A child lifts this toy robot's left arm sideways, from 2 to 75 deg, and bends it at the elbow. The upper arm is a shell in two halves; this is the one facing outward. The datum is the lift axis, which runs front to back in the seam plane.

- The shoulder cap has a slot 12.6 mm wide for the arm. Beyond it, front and back, are 5.3 mm bearings reaching 10.9 mm from the middle, with friction rings for a 5 mm journal. Both arm halves share these bearings.
- The open slot should look closed from outside at any lift.
- The slot's upper end stops the arm at 75 deg, under 1 N m.
- The elbow's axis is 31 mm below, square to the seam. The forearm's knuckle is 4.6 mm thick on this side, of 6.3 mm radius, with a 5.4 mm bore. Next to the seam the bore is widened to 7.3 mm, 2.3 mm deep, for a friction ring on a 5 mm journal. The forearm bends from 4 deg behind straight to 91 deg forward, and this half stops it at both ends.
- The inner half has a 2.6 mm screw hole at the elbow, in a 4.7 mm recess 1 mm deep. A 2.3 x 8 mm tapping screw comes through it, its head seated 3 mm from the seam. Between 9 and 25 mm below the datum the inner half's rim has a lip 0.9 mm thick, 1.05 mm in from the outside, which stands 0.8 mm past the seam.
- No screw may show outside. 200,000 a year.

The top of the arm is half a disc of 20.8 mm diameter, 12 mm thick. As the arm rises it turns behind the slot and keeps it filled above the arm, with 0.3 mm free on each side. Below a raised arm the slot is open: the arm hides this from the side, but it shows from underneath. Half trunnions of 5 mm stand out from the disc to 10.5 mm, and the inner half completes them.

The slot open from underneath misses the need to look closed at any lift. The inner half must get a half disc of the same size, which follows below the arm. With the arm hanging, that disc reaches 10.4 mm inward from the lift axis, but the hub that carries the shoulder cap ends only 6.2 mm from it. With 0.3 mm free, the lift axis must therefore move at least 10.4 + 0.3 - 6.2 = 4.5 mm outward from the hub, and the cap must grow longer by as much. This half can stay as it is.

Force at the 75 deg stop goes through the neck below the disc. The walls are therefore 2 mm, and ribs carry the neck on into the arm. I estimate that the arm yields at about 1.3 times the 1 N m load. That is its weak spot and must be tested.

At the elbow a 5 mm pivot stands in a gap 4.8 mm deep, which leaves the knuckle 0.2 mm. The pivot ends in a spigot for the inner half's recess and holds the screw's pilot, so the outside shows only a shallow dish.

The half is injection moulded in ABS. It opens at the seam, and the core forms the elbow's gap.

The part in FreeCAD (millimetres):

```python
"""Left upper arm outer. x runs to the rear along the lift axis, y up and z outward from the seam; the origin is midway between the shoulder's bearings."""

import math
import FreeCAD as App
import Part
from FreeCAD import Vector

ARM_WALL = 2
DRAFT, PIN_DRAFT = 1.5, 0.7
SEAM = 0.1  # each half stands this far off the middle of its seam
PLAY = 0.3  # on the diameter of a moulded journal
LIP_H, LIP_PLAY = 0.8, 0.1  # the stepped lip of a seam, which parts the wall in two
PILOT_D = 1.8
POST_D, PILOT_L = 4.6, 8
SPIGOT_L = 1
UPPER_ARM_L = 31


def tan(degrees):
    return math.tan(math.radians(degrees))


def oblong(x0, x1, y0, y1, r=0):
    return [(x0, y0, r), (x1, y0, r), (x1, y1, r), (x0, y1, r)]


def rim(points, radii):
    """A closed wire through the points, each corner rounded."""
    ends = []
    for i, (p, r) in enumerate(zip(points, radii)):
        a, b = points[i - 1] - p, points[(i + 1) % len(points)] - p
        if not r:
            ends.append((p, None, p))
            continue
        half = a.getAngle(b) / 2
        room = [v.Length * (0.48 if radii[j % len(points)] else 0.95) for v, j in ((a, i - 1), (b, i + 1))]
        run = min(r / math.tan(half), *room)
        bulge = run * math.tan(half) * (1 / math.sin(half) - 1)
        a.normalize()
        b.normalize()
        middle = a + b
        middle.normalize()
        ends.append((p + a * run, p + middle * bulge, p + b * run))
    edges = []
    for i, (start, middle, end) in enumerate(ends):
        if middle is not None:
            edges.append(Part.Arc(start, middle, end).toShape())
        edges.append(Part.makeLine(end, ends[(i + 1) % len(ends)][0]))
    return Part.Wire(edges)


def level(outline, z, inset=0.0, run=0.0, slope=0.0, foot=0.0):
    """The outline at height z, drawn in by inset, by each side's share of run, and by the draft's slope above foot."""
    cs = [(*c, *(0, 1)[len(c) - 2:]) for c in outline]
    hand = math.copysign(1, sum(a[0] * b[1] - b[0] * a[1] for a, b in zip(cs, cs[1:] + cs[:1])))
    sides = []
    for a, b in zip(cs, cs[1:] + cs[:1]):
        length = math.dist(a[:2], b[:2])
        nx, ny, depth = hand * (a[1] - b[1]) / length, hand * (b[0] - a[0]) / length, inset + a[3] * run + slope * (z - foot)
        sides.append((nx, ny, nx * a[0] + ny * a[1] + depth, depth))
    points, radii = [], []
    for c, (a, b, e, d0), (p, q, f, d1) in zip(cs, sides[-1:] + sides, sides):
        det = a * q - b * p
        points.append(Vector((e * q - b * f) / det, (a * f - e * p) / det, z))
        radii.append(c[2] and max(c[2] - math.copysign(1, det * hand) * min(d0, d1), 0.4))
    return rim(points, radii)


def pad(outline, top, edge, wall=0.0):
    """The outline raised from the seam to top with draft. edge (rise, run) rounds the top edge to an ellipse.
    With a wall, it is the room inside, open at the base."""
    at = dict(inset=wall, slope=tan(DRAFT), foot=SEAM)
    base, top = level(outline, SEAM - (1 if wall else 0), **at), top - wall
    rise, run = (max(e - wall, 0.3) for e in edge)
    arc = []
    for k in range(7):
        c, s = math.cos(k * math.pi / 12.6), math.sin(k * math.pi / 12.6)
        arc.append(level(outline, top - rise * (1 - (s if k < 6 else 1)), run=run * (1 - c), **at))
    sides = Part.makeLoft([base, arc[0]], False, True).Faces
    rounding = Part.makeLoft(arc, False, False, False, 8).Faces
    skin = Part.Compound(sides + rounding + [Part.Face(base), Part.Face(arc[-1])])
    skin.sewShape()
    return Part.Solid(skin.Shells[0])


def prism(outline, z0, z1, draft=0.0, inset=0.0):
    """The outline, true at z0, run up or down to z1; with draft it narrows on the way."""
    if not draft:
        return Part.Face(level(outline, z0, inset)).extrude(Vector(0, 0, z1 - z0))
    return Part.makeLoft([level(outline, z0, inset), level(outline, z1, inset + tan(draft) * abs(z1 - z0))], True, True)


def turned(profile, at=(0, 0), on=App.Placement()):
    """The profile (radius, height, corner radius) turned about the plane's normal through at."""
    face = Part.Face(rim([Vector(c[0], 0, c[1]) for c in profile], [c[2] if len(c) > 2 else 0 for c in profile]))
    solid = face.revolve(Vector(0, 0, 0), Vector(0, 0, 1), 360)
    solid.Placement = on * App.Placement(Vector(at[0], at[1], 0), App.Rotation(Vector(0, 0, 1), 37))
    return solid


def peg(d, z0, z1, at=(0, 0), draft=PIN_DRAFT):
    """A round peg, d across at z0 and narrower by its draft at z1."""
    lean = tan(draft) * abs(z1 - z0)
    return turned([(0, z0), (d / 2, z0), (d / 2 - lean, z1), (0, z1)], at)


def post(at, z=-2.0, d=POST_D):
    """A post that stands in a shell's room, from z up to the wall."""
    return peg(d, z, 40, at, -PIN_DRAFT)


def rib(x0, x1, y0, y1, z=-2.0):
    return prism(oblong(x0, x1, y0, y1), z, 40, -PIN_DRAFT)


def spigot(at, reach=SPIGOT_L):
    """The end of a post, which locates in the seat of the other half."""
    r = POST_D / 2 - 0.05
    return turned([(0, 0.6), (r, 0.6), (r - tan(PIN_DRAFT) * (reach + 0.3), 0.3 - reach), (r - 0.35, -reach), (0, -reach)], at)


def pilot(at, z=-SPIGOT_L, depth=PILOT_L):
    r = PILOT_D / 2
    return turned([(0, z - 1), (r + 0.25, z - 1), (r + 0.25, z), (r + 0.03, z + 0.4), (r + 0.03 - tan(PIN_DRAFT) * depth, z + depth), (0, z + depth)], at)


def seam_band(skin, outer, inner, z0, z1):
    """What lies between two depths under a shell's outline at the seam, from z0 to z1. skin gives the shell's body for a wall."""
    sheet = Part.Face(level(oblong(-100, 100, -100, 300), 0.3))
    outside, inside = (max(skin(wall).common(sheet).Faces, key=lambda f: f.Area).extrude(Vector(0, 0, z1 - z0)) for wall in (outer, inner))
    return outside.cut(inside).translated(Vector(0, 0, z0 - 0.3))


def rebate(skin, within, wall):
    """The step in the other shell's rim that takes the lip."""
    band = seam_band(skin, (wall - LIP_PLAY) / 2, wall + 0.2, -0.5, LIP_H + 0.15)
    return band.common(prism(within, -5, 5, inset=-PLAY))


ALONG_X = App.Placement(Vector(0, 0, 0), App.Rotation(Vector(0, 1, 0), 90))
DISC_R, DISC_W, NECK_W = 10.4, 6, 5.5
TRUNNION_D, TRUNNION_END = 5, 10.5
ELBOW = (0, -UPPER_ARM_L)
BICEPS = ((-11, -15.5, 2), (-11, -22, 1.5), (-7, -24.6, 1, 0.5), (4, -26, 0, 0.5), (6.5, -36.5, 0.6, 0.5), (12, -34.5, 2), (12, -18.5, 4), (6.5, -15, 2))
BICEPS_W, ELBOW_R, ELBOW_W, ELBOW_GAP = 10.8, 6.4, 11.3, 4.8


def upper_arm_skin(side, wall=0.0):
    r, w = (DISC_R if side == "outer" else NECK_W + 0.2) - wall, DISC_W - wall
    head = turned([(0, -w), (r, 0.25 - w, 0.6), (r, w - 0.25, 0.6), (0, w)], on=ALONG_X)
    head = head.common(prism(oblong(-20, 20, -20, NECK_W + 0.3 - wall), SEAM - (1 if wall else 0), 20, DRAFT))
    bodies = [pad(oblong(0.35 - DISC_W, DISC_W - 0.35, -21, 0.5 + wall), NECK_W, (2.6, 2.6), wall), pad(BICEPS, BICEPS_W, (2, 2), wall)]
    if side == "outer":
        bodies.append(pad(oblong(-ELBOW_R, ELBOW_R, -UPPER_ARM_L - ELBOW_R, -18, ELBOW_R - 0.3), ELBOW_W, (1, 1), wall))
    if not wall:
        for way in (1, -1):
            trunnion = turned([(0, way * 5), (TRUNNION_D / 2, way * 5), (TRUNNION_D / 2, way * (TRUNNION_END - 0.4)),
                               (TRUNNION_D / 2 - 0.4, way * TRUNNION_END), (0, way * (TRUNNION_END + 0.1))], on=ALONG_X)
            bodies.append(trunnion.common(prism(oblong(-20, 20, -5, 5), SEAM, 5)))
    return head.multiFuse(bodies)


def elbow_gap():
    r = ELBOW_R + 0.3
    return prism([(-20, -55), (r, -55), (r, r - UPPER_ARM_L, r - 0.2), (-20, r - UPPER_ARM_L)], -2, ELBOW_GAP, 1, -0.1)


def elbow_dish():
    return turned([(0, ELBOW_W - 0.2), (2.9, ELBOW_W - 0.6), (3.7, ELBOW_W - 0.6), (4.4, ELBOW_W + 0.4), (0, ELBOW_W + 0.4)], ELBOW)


top = -8.5  # the outer half's disc is stiff by itself
stiffeners = [rib(-7, 7, -16.5, top, 2.5), rib(-0.9, 0.9, -19.7, -1), *(rib(way * 3.6, way * 5.6, -19.7, top) for way in (1, -1))]  # carry the neck on into the arm
cheek = [post(ELBOW, d=TRUNNION_D), rib(-7, 7, -40, 4 - UPPER_ARM_L, 7.6)]
room = upper_arm_skin("outer", ARM_WALL).cut(stiffeners + [rib(3.5, 20, -50, 3.5 - UPPER_ARM_L)] + cheek)

shell = upper_arm_skin("outer").cut(room)
shell = shell.cut(rebate(lambda wall: upper_arm_skin("inner", wall), oblong(-20, 20, -25, -9), ARM_WALL))
shell = shell.cut([elbow_gap(), elbow_dish()])
shell = shell.cut([prism(oblong(3.1, 10, -2 - UPPER_ARM_L, -20, 1), -1, 8.4, DRAFT),  # cores out the elbow's guard
                   prism(oblong(-7.4, 7.6, -1.5 - UPPER_ARM_L, -21), -1, ELBOW_GAP - 0.2, DRAFT)])
shell = shell.multiFuse([peg(TRUNNION_D, SEAM, 6, ELBOW, -PIN_DRAFT), spigot(ELBOW)])
shell = shell.cut(pilot(ELBOW))

result = shell.removeSplitter()
Part.show(result)
```
